The dry side of a hydraulic cylinder has to breathe through a small filter. The cylinder's wall is too thin to hold the filter's thread, so something must carry it.

- Cylinder: S355 tube, 85 mm outside diameter, with a flat spot 24 mm long and 22.4 mm wide, milled 41 mm from its axis. A 4 mm vent hole opens in the middle of the spot.
- Filter: M10 × 1 stud, 8 mm long, with a 15 mm hexagon.
- Air must pass freely from the vent to the filter.
- The joint to the cylinder is permanent and must keep out water and dust.
- The filter is changed with an ordinary spanner.
- Load: the filter's tightening torque and knocks.
- 400 a year.

A short round boss, welded to the flat spot, gives the filter the thread depth that the tube lacks. S355 matches the cylinder and welds to it without preheating at this size.

The boss is 22 mm in diameter, so its whole foot lies on the milled spot. That leaves 6 mm of wall outside the M10 thread, which keeps the weld away from the thread.

It is 16 mm high, and its top stands 41 + 16 - 42.5 = 14.5 mm off the cylinder's surface. The spanner therefore clears the tube and the weld. The stud fills 8 mm of the height. The other 8 mm stays open below it, so the stud cannot cover the vent.

The thread runs right through, which lets the tap run out and makes the air passage in the same step. The piece is turned and parted off from bar, then drilled and tapped.

CAD program (build123d, mm):

```python
"""Breather boss."""

import math
from collections import namedtuple
from build123d import *

PITCH = {3: 0.5, 4: 0.7, 5: 0.8, 6: 1, 8: 1.25, 10: 1.5, 12: 1.75, 16: 2, 20: 2.5, 24: 3}
CORE_DRILL = {3: 2.5, 4: 3.3, 5: 4.2, 6: 5, 8: 6.8, 10: 8.5, 12: 10.2, 16: 14, 20: 17.5, 24: 21}
LEAD = 0.5  # lead-in chamfer
Lead = namedtuple("Lead", "length angle")
EDGE = Lead(LEAD, 45)


def facing(way, origin=(0, 0, 0)):
    """The plane through origin that looks this way. Its first axis is y when it looks along x, else x."""
    normal = Vector(*[(1 if way[0] == "+" else -1) * (way[1] == k) for k in "XYZ"])
    return Plane(origin, x_dir=(0, 1, 0) if way[1] == "X" else (1, 0, 0), z_dir=normal)


def rise(lead):
    return round(lead.length * math.tan(math.radians(lead.angle)), 6)


def turned(outline, face=Plane.XY):
    """A body of revolution about the normal of face. outline: (radius, height) or (radius, height, fillet)."""
    with BuildPart() as body:
        with BuildSketch(Plane.XZ):
            add(rounded(outline))
        revolve(axis=Axis.Z)
    return body.part.moved(face.location)


def rounded(outline, radius=0):
    """A face from corners (u, v) or (u, v, fillet)."""
    with BuildSketch() as sketch:
        turn = sum(a[0] * b[1] - a[1] * b[0] for a, b in zip(outline, [*outline[1:], outline[0]]))
        Polygon(*[corner[:2] for corner in outline[:: 1 if turn > 0 else -1]], align=None)
        for corner in outline:
            if size := corner[2] if len(corner) > 2 else radius:
                fillet(sketch.vertices().sort_by_distance((*corner[:2], 0))[0], size)
    return sketch.sketch


def oblong(u0, v0, u1, v1, radius=0):
    return rounded(square(u0, v0, u1, v1), radius)


def prism(sketch, face, low, high):
    """The sketch, laid on face, from height low to high."""
    with BuildPart() as body:
        with BuildSketch(face.offset(low)):
            add(sketch)
        extrude(amount=high - low)
    return body.part


def drum(face, d, low, high, at=(0, 0), d_high=None):
    return turned([(0, low), (d / 2, low), ((d_high or d) / 2, high), (0, high)], face.shift_origin(face.from_local_coords(at)))


def inset(corners, by):
    """The polygon with each side moved inward."""
    turn = math.copysign(1, sum(a[0] * b[1] - a[1] * b[0] for a, b in zip(corners, [*corners[1:], corners[0]])))
    moved = []
    for before, at, after in zip([corners[-1], *corners], corners, [*corners[1:], corners[0]]):
        a, b = (Vector(p[1] - q[1], q[0] - p[0]).normalized() * turn for p, q in ((before, at), (at, after)))
        moved.append(tuple(Vector(at[:2]) + (a + b) * (by / (1 + a.dot(b))))[:2])
    return moved


def square(u0, v0, u1, v1):
    return [(u0, v0), (u1, v0), (u1, v1), (u0, v1)]


Groove = namedtuple("Groove", "name face d low high bore spots")  # for a circlip in a bore
Boss = namedtuple("Boss", "name face d low high outer")  # a spigot: all between d and outer is cut away
BackFace = namedtuple("BackFace", "name face d low high outer")  # the far side of a flange, from d outward
Flat = namedtuple("Flat", "name face corners low high radius", defaults=(10,))  # u0, v0, u1, v1
Channel = namedtuple("Channel", "name face corners low high radius width")  # for a sealing cord, along an oblong
Drilled = namedtuple("Drilled", "name face d low high spots fit", defaults=([(0, 0)], False))  # fit: reamed
Tapped = namedtuple("Tapped", "name face d low high spots pitch through", defaults=([(0, 0)], None, False))


def core_drill(hole):
    """Diameter and floor of the drilled hole under a thread."""
    pitch = hole.pitch or PITCH[hole.d]
    return round(hole.d - pitch, 2) if hole.pitch else CORE_DRILL[hole.d], hole.low - (0 if hole.through else math.ceil(3 * pitch))


def cutter(f):
    """The solids that a feature takes away."""
    if isinstance(f, Flat):
        return [prism(oblong(*f.corners, f.radius), f.face, f.low, f.high)]
    if isinstance(f, Channel):
        outer, inner = (rounded(inset(square(*f.corners), by), f.radius - by) for by in (-f.width / 2, f.width / 2))
        return [prism(outer - inner, f.face, f.low, f.high)]
    if isinstance(f, BackFace):
        return [turned(square(f.d / 2, f.low, f.outer / 2, f.high), f.face)]
    if isinstance(f, Boss):
        return [turned([(f.d / 2, f.low), (f.outer / 2, f.low), (f.outer / 2, f.high), (f.d / 2 - LEAD, f.high), (f.d / 2, f.high - LEAD)], f.face)]
    outline = [(0, f.low), (f.d / 2, f.low), (f.d / 2, f.high), (0, f.high)]
    if isinstance(f, Tapped) and not f.through:
        d, floor = core_drill(f)
        outline[:1] = [(0, floor), (d / 2, floor), (d / 2, f.low)]
    elif getattr(f, "fit", False):
        lead = getattr(f, "lead", EDGE)
        outline[2:3] = [(f.d / 2, f.high - lead.length), (f.d / 2 + rise(lead), f.high)]
    cut = turned(outline)
    return [cut.moved(f.face.location * Pos(*spot)) for spot in f.spots]


def machine(features):
    """Cuts the features from the part that is being built: faces, then fits, then holes."""
    stage = lambda f: 2 if isinstance(f, (Drilled, Tapped, Groove, Channel)) else int(getattr(f, "fit", False))
    for k in range(3):
        if cuts := [cut for f in features if stage(f) == k for cut in cutter(f)]:
            add(cuts, mode=Mode.SUBTRACT, clean=False)


UP, DOWN, LEFT, RIGHT, FRONT, REAR = (facing(way) for way in ("+Z", "-Z", "+Y", "-Y", "+X", "-X"))  # RIGHT: (x, z); LEFT: (x, -z); FRONT: (y, z); REAR: (y, -z)
BOSS_D = 22
BOSS_HEIGHT = 16
BOSS_CUTS = [Tapped("Breather", UP, 10, 0, BOSS_HEIGHT, pitch=1, through=True)]

with BuildPart() as boss:
    add(drum(UP, BOSS_D, 0, BOSS_HEIGHT))
    machine(BOSS_CUTS)

result = boss.part
```
